This is the left half of a rigid pelvic band on a child's walking brace. Datum: the hip axis, midway between the hips; heights run up the hip link's tang, which leans 14 degrees back from upright when the wearer stands; x to the rear, square to the tang.

- Wearer: keep the inside at least 140 mm from centre at the side and 70 mm behind the axis at the rear.
- Hip link: a flat tang, 24 × 6 mm with 9 mm tip corners, rises at x = 0 to height 80. Its outer face is 161 mm from centre. It has M4 threads at 55 and 65, screwed from outside.
- Right half: its tongue bears on a rear face at x = 85, heights 96 to 148, and is bonded there with methacrylate. Its own wall starts 20.2 mm past centre. It brings a 6.4 mm locating hole at 108, a slot at 134, and four 4.2 × 13 tapping screws with 5.5 mm grip at 12 mm either side of centre, heights 105 and 139.
- Seat sling: doubled 25 mm webbing leaves the inside at x = 33, 137 mm left, height 112, sloping 45 degrees. It loops round a 5 × 40 mm steel pin and pulls 150 N.
- Hip moment 12 N m. Sweat. 30 a year.

The band carries bending round the pelvis, so I print it in PETG on edge: the layers then run round the hips and bending doesn't pull them apart. The wall is 10 mm thick and 59 mm high at the rear, with a 70 mm inside corner.

The tang lies wholly outside the wall, whose outer face is 153 mm from centre. A boss there holds a socket with 0.4 mm of play, which takes the last 30 mm of the tang. The screw heads are sunk to 4 mm above the metal.

At the rear the half keeps its full thickness and runs 20 mm past centre, so the lap doesn't thin it. Two 6 mm pegs set the other half. The screw pilots are 8.2 mm deep and stay blind.

The sling passes through a 29 × 4 mm slot. Outside it a pad, 12 mm from the inner face, has a bed for the pin, so the webbing's pull seats the pin instead of loading its two retaining screws. The sling turns down over the slot's inner mouth under 150 N, and a square edge there would chafe the webbing through in time, so the mouth is rounded to 2 mm all the way round. Two level slots go through the rear wall.

The model, in CadQuery:

```python
"""Left band half."""

import math
import cadquery as cq

HIP_Y = 159
PLAY = 0.4  # of a bar in its socket
M4_CLEAR = 4.5
TAPPING_L = 13
TAPPING_PILOT = 3.4
STRAP_WASHER_D, STRAP_WASHER_T = 12, 1  # ISO 7093
FAN_T = 8
TANG_W, TANG_T, TANG_PITCH, TANG_END = 24, 6, 10, 9
UPPER_TANG, UPPER_HOLE, UPPER_HOLES = 80, 35, 4
UPPER_ROW = [UPPER_HOLE + k * TANG_PITCH for k in range(UPPER_HOLES)]
UPPER_SET = UPPER_ROW[-2:]
BAND_T, BAND_Y, BAND_BACK, BAND_CORNER, BAND_FLAT = 10, 143, 75, 70, 20
BAND_BOTTOM, BAND_FRONT, BAND_HEEL = 43, -17, 17
BAND_UPPER = [(BAND_FRONT, 50), (-13, 72), (0, 97), (24, 125), (54, 144), (90, 152)]
BAND_LOWER = [(BAND_HEEL, BAND_BOTTOM), (31, 59), (48, 75), (68, 88), (90, 93)]
BAND_BOSS = [(50, -16, 16, 173), (61, -16, 17, 173), (72, -15.5, 18, 170), (83, -10.5, 20, 165), (91, 0, 21, 159), (96, 10, 22, 152)]  # height, front, rear, outer face
BAND_SLOT_Y, BAND_SLOT_L, BAND_SLOT_W, BAND_SLOTS_Z = 41, 32, 4.5, (116, 126)
BAND_SCREW_SEAT, BAND_SCREW_D = 4, 7.4  # over the tang
TANG_FACE = HIP_Y - FAN_T / 2 + TANG_T  # outer face of the upper tangs
HANGER_AT, HANGER_Z, HANGER_SLANT, HANGER_W, HANGER_L = 24, 112, 45, 4, 29  # the sling's slot: degrees round the corner, height, slope, width, length
HANGER_LIP = 2  # radius of the slot's inner mouth, so that it doesn't chafe the sling
PIN_D, PIN_L, PIN_PAD, PIN_SCREW = 5, 40, 12, 24  # the sling's pin lies sunk in a pad outside the slot, its ends under two washers
LAP_PEG_D, LAP_PEG_H, LAP_PEGS_Z = 6, 2.5, (108, 134)
LAP_GRIP = 5.5
LAP_SCREWS = [(y, z) for y in (-12, 12) for z in (105, 139)]
STRAP_T = 1.5


def side(y):
    """A workplane seen from the left: its x is x, its y is z, and it extrudes toward -y."""
    return cq.Workplane("XZ", origin=(0, y, 0))


def boss_section(z, x0, x1, y):
    """Outline of the boss at one height, with its outer corners rounded."""
    root = BAND_Y + BAND_T / 2
    front, rear = min(3, (y - root) / 3), min(9, (y - root) / 2.2)
    return (
        cq.Workplane("XY", origin=(0, 0, z))
        .moveTo(x0, -root)
        .lineTo(x0, -y + front)
        .tangentArcPoint((front, -front))
        .lineTo(x1 - rear, -y)
        .tangentArcPoint((rear, rear))
        .lineTo(x1, -root)
        .close()
        .val()
    )


def tang_socket(y, mouth, bottom):
    """Room for a hip tang whose outer face bears at y and which lies toward +y of it, with a lead-in at the mouth and a round end."""
    width, thickness, flare = TANG_W + PLAY, TANG_T + PLAY, 0.8
    middle = bottom - TANG_W / 2
    bar = (
        cq.Workplane("XY", origin=(0, y + thickness / 2, mouth - 1))
        .rect(width + 2 * flare, thickness + 2 * flare)
        .workplane(offset=1)
        .rect(width + 2 * flare, thickness + 2 * flare)
        .workplane(offset=1.2)
        .rect(width, thickness)
        .workplane(offset=middle - mouth - 1.2)
        .rect(width, thickness)
        .loft(ruled=True)
    )
    end = (
        side(y + thickness)
        .center(0, middle)
        .rect(width, TANG_W)
        .extrude(thickness)
        .edges("|Y")
        .fillet(TANG_END)
    )
    return bar.union(end)


def hanger_slot():
    """On the band's left inner face: x along the slot, z outward."""
    angle, slant = math.radians(HANGER_AT - 90), math.radians(HANGER_SLANT)
    out = cq.Vector(math.cos(angle), math.sin(angle), 0)
    spot = cq.Vector(BAND_BACK - BAND_CORNER, BAND_CORNER - BAND_Y, HANGER_Z) + out * BAND_CORNER
    along = cq.Vector(0, 0, 1).cross(out) * math.cos(slant) + cq.Vector(0, 0, math.sin(slant))
    return cq.Plane(origin=spot, xDir=along, normal=out)


def pin_bed():
    """In the middle of the left sling pin: x outward, z along the pin."""
    slot = hanger_slot()
    return cq.Plane(origin=slot.origin + slot.zDir * (PIN_PAD - PIN_D / 2), xDir=slot.zDir, normal=slot.xDir)


def band_half():
    """What both halves share, drawn as the left one."""
    outer = BAND_CORNER + BAND_T
    profile = (
        side(2 * BAND_FLAT)
        .moveTo(*BAND_UPPER[0])
        .spline(BAND_UPPER[1:], includeCurrent=True)
        .lineTo(*BAND_LOWER[-1])
        .spline(BAND_LOWER[-2::-1], includeCurrent=True)
        .lineTo(BAND_FRONT + 2, BAND_BOTTOM)
        .close()
        .extrude(2 * BAND_Y)
    )
    body = (
        cq.Workplane("XY")
        .moveTo(BAND_FRONT - 5, -BAND_Y)
        .lineTo(BAND_BACK - BAND_CORNER, -BAND_Y)
        .tangentArcPoint((BAND_CORNER, BAND_CORNER))
        .lineTo(BAND_BACK, BAND_FLAT)
        .lineTo(BAND_BACK + BAND_T, BAND_FLAT)
        .lineTo(BAND_BACK + BAND_T, BAND_CORNER - BAND_Y)
        .tangentArcPoint((-outer, -outer))
        .lineTo(BAND_FRONT - 5, -BAND_Y - BAND_T)
        .close()
        .extrude(BAND_UPPER[-1][1] + 5)
        .intersect(profile)
    )
    body = (
        body.edges("not |Z")
        .filter(lambda e: e.Length() > BAND_T + 1 and e.Center().z > BAND_UPPER[0][1] and e.Center().y < BAND_FLAT - 1)
        .fillet(2.5)
    )

    boss = cq.Solid.makeLoft([boss_section(*section) for section in BAND_BOSS])
    screws = [(0, z) for z in UPPER_SET]
    body = (
        body.union(cq.Workplane(obj=boss))
        .cut(tang_socket(-TANG_FACE, BAND_BOSS[0][0], UPPER_TANG + PLAY))
        .cut(side(1 - BAND_Y).pushPoints(screws).circle(M4_CLEAR / 2).extrude(BAND_Y))
        .cut(side(-TANG_FACE - BAND_SCREW_SEAT).pushPoints(screws).circle(BAND_SCREW_D / 2).extrude(BAND_Y))
    )

    slot = hanger_slot()
    pad = cq.Plane(origin=slot.origin + slot.zDir * PIN_PAD, xDir=slot.xDir, normal=slot.zDir)
    pad_w = STRAP_WASHER_D + 2
    body = (
        body.union(cq.Workplane(pad).slot2D(2 * PIN_SCREW + pad_w, pad_w).extrude(-BAND_T / 2 - 1))
        .cut(cq.Workplane(pad).slot2D(2 * PIN_SCREW + pad_w, pad_w).extrude(BAND_T))
        .cut(cq.Workplane(slot).slot2D(HANGER_L, HANGER_W).extrude(PIN_PAD, both=True))
    )
    body = (
        body.edges()
        .filter(lambda e: (e.Center() - slot.origin).Length < HANGER_L / 2 + 1 and (e.Center() - slot.origin).dot(slot.zDir) < 1)
        .fillet(HANGER_LIP)
    )
    for d, length in ((PIN_D + PLAY / 2, PIN_L + PLAY), (PIN_D + 2 * STRAP_T + 2, HANGER_L - 2)):  # beds for the pin and for the loop round it
        body = body.cut(cq.Workplane(pin_bed()).center(d / 2, 0).slot2D(2 * d, d).extrude(length / 2, both=True))
    return body.cut(
        cq.Workplane(pad)
        .pushPoints([(-PIN_SCREW, 0), (PIN_SCREW, 0)])
        .circle(TAPPING_PILOT / 2)
        .extrude(STRAP_WASHER_T - TAPPING_L - 0.5)
    )


def lap():
    """A workplane on the band's rear face: its x is y, its y is z."""
    return cq.Workplane("YZ", origin=(BAND_BACK + BAND_T, 0, 0))


slots = (
    cq.Workplane("YZ", origin=(BAND_BACK - BAND_T, 0, 0))
    .pushPoints([(-BAND_SLOT_Y, z) for z in BAND_SLOTS_Z])
    .slot2D(BAND_SLOT_L, BAND_SLOT_W)
    .extrude(3 * BAND_T)
)
pegs = lap().pushPoints([(0, z) for z in LAP_PEGS_Z]).circle(LAP_PEG_D / 2).extrude(LAP_PEG_H)
pilots = lap().pushPoints(LAP_SCREWS).circle(TAPPING_PILOT / 2).extrude(LAP_GRIP - TAPPING_L - 0.7)

result = (
    band_half()
    .cut(slots)
    .union(pegs)
    .faces(">X")
    .edges()
    .chamfer(0.5)
    .cut(pilots)
)
```
